- Gear on a small gearmotor's shaft. It drives two idlers at once, one on each side, and through them a robot's wheels.
- Shaft: 3 mm, with a flat that leaves 2.5 mm across. The gear must come off by hand, because it hides the motor's screws.
- Idlers: acetal, 21 teeth, module 0.8, pressure angle 20°, 4.5 mm wide. Their axes are 16 mm from the shaft's, on opposite sides.
- Fixed thrust faces stand 4.9 mm apart, with the idlers midway between them.
- Torque: 0.085 N m at stall, which one idler may have to take alone. Speed up to 100 rpm, in both directions.
- Closed housing, a little grease, room temperature.
- Two a year.

The centre distance fixes the tooth count: 2 × 16 / 0.8 − 21 = 19 teeth.

The flat on the shaft decides the material. At stall, 85 N mm bears on one half of a flat 2.2 mm wide and, behind the lead-in, about 4 mm long, at about 25 MPa on average and twice that at the edge. Acetal would creep there; brass C360 holds, and it turns and hobs easily. Against the teeth, 85 / 7.6 = 11 N is light.

The blank is turned and drilled, the D bore is broached, and the teeth are hobbed. No mould is needed for two gears.

The bore has 0.05 mm of play on the diameter, so the gear slips off, and the thrust faces keep it on with 0.2 mm at each end. A 0.3 mm lead-in helps it onto the shaft. The teeth are 0.08 mm thin for backlash.

CAD program (CadQuery, mm):

```python
"""Pinion."""

import math
import cadquery as cq

EDGE = 0.3  # lead-in of the bore
MODULE, PRESSURE_ANGLE, BACKLASH = 0.8, 20, 0.08
GEAR_TEETH = 19
GEAR_W = 4.5
SLIP = 0.05
MOTOR_SHAFT_D = 3
MOTOR_SHAFT_FLAT = 2.5


def tip_diameter(teeth):
    return MODULE * (teeth + 2)


def pinion_bore():
    """It slips over the gearmotor's 3 mm D shaft, so that it comes off for the motor's screws."""
    r = (MOTOR_SHAFT_D + SLIP) / 2
    flat = MOTOR_SHAFT_FLAT - (MOTOR_SHAFT_D - SLIP) / 2
    half = math.sqrt(r**2 - flat**2)
    return (
        cq.Workplane("XY")
        .moveTo(-half, flat)
        .threePointArc((0, -r), (half, flat))
        .close()
        .extrude(GEAR_W)
    )


teeth = GEAR_TEETH
bore = pinion_bore()

alpha = math.radians(PRESSURE_ANGLE)
pitch_r, tip_r = MODULE * teeth / 2, tip_diameter(teeth) / 2
base_r, root_r = pitch_r * math.cos(alpha), tip_r - 2.25 * MODULE
thickness = MODULE * math.pi / 2 - BACKLASH


def flank(r, side):
    roll = math.acos(min(base_r / r, 1))
    angle = side * (thickness / 2 / pitch_r + math.tan(alpha) - alpha - math.tan(roll) + roll)
    return r * math.cos(angle), r * math.sin(angle)


radii = [base_r + (tip_r - base_r) * share for share in (0, 0.1, 0.3, 0.6, 1)]
tooth = (
    cq.Workplane("XY")
    .moveTo(*flank(root_r - 0.1, -1))
    .lineTo(*flank(base_r, -1))
    .spline([flank(r, -1) for r in radii[1:]], includeCurrent=True)
    .threePointArc((tip_r, 0), flank(tip_r, 1))
    .spline([flank(r, 1) for r in radii[-2::-1]], includeCurrent=True)
    .lineTo(*flank(root_r - 0.1, 1))
    .close()
    .extrude(GEAR_W)
)

part = cq.Workplane("XY").circle(root_r).extrude(GEAR_W)
for i in range(teeth):
    part = part.union(tooth.rotate((0, 0, 0), (0, 0, 1), 360 * i / teeth))

lead_in = (MOTOR_SHAFT_D + SLIP) / 2 + EDGE
cone = cq.Workplane(obj=cq.Solid.makeCone(0, lead_in, lead_in, pnt=cq.Vector(0, 0, GEAR_W - lead_in)))

result = part.cut(bore).cut(cone)
```
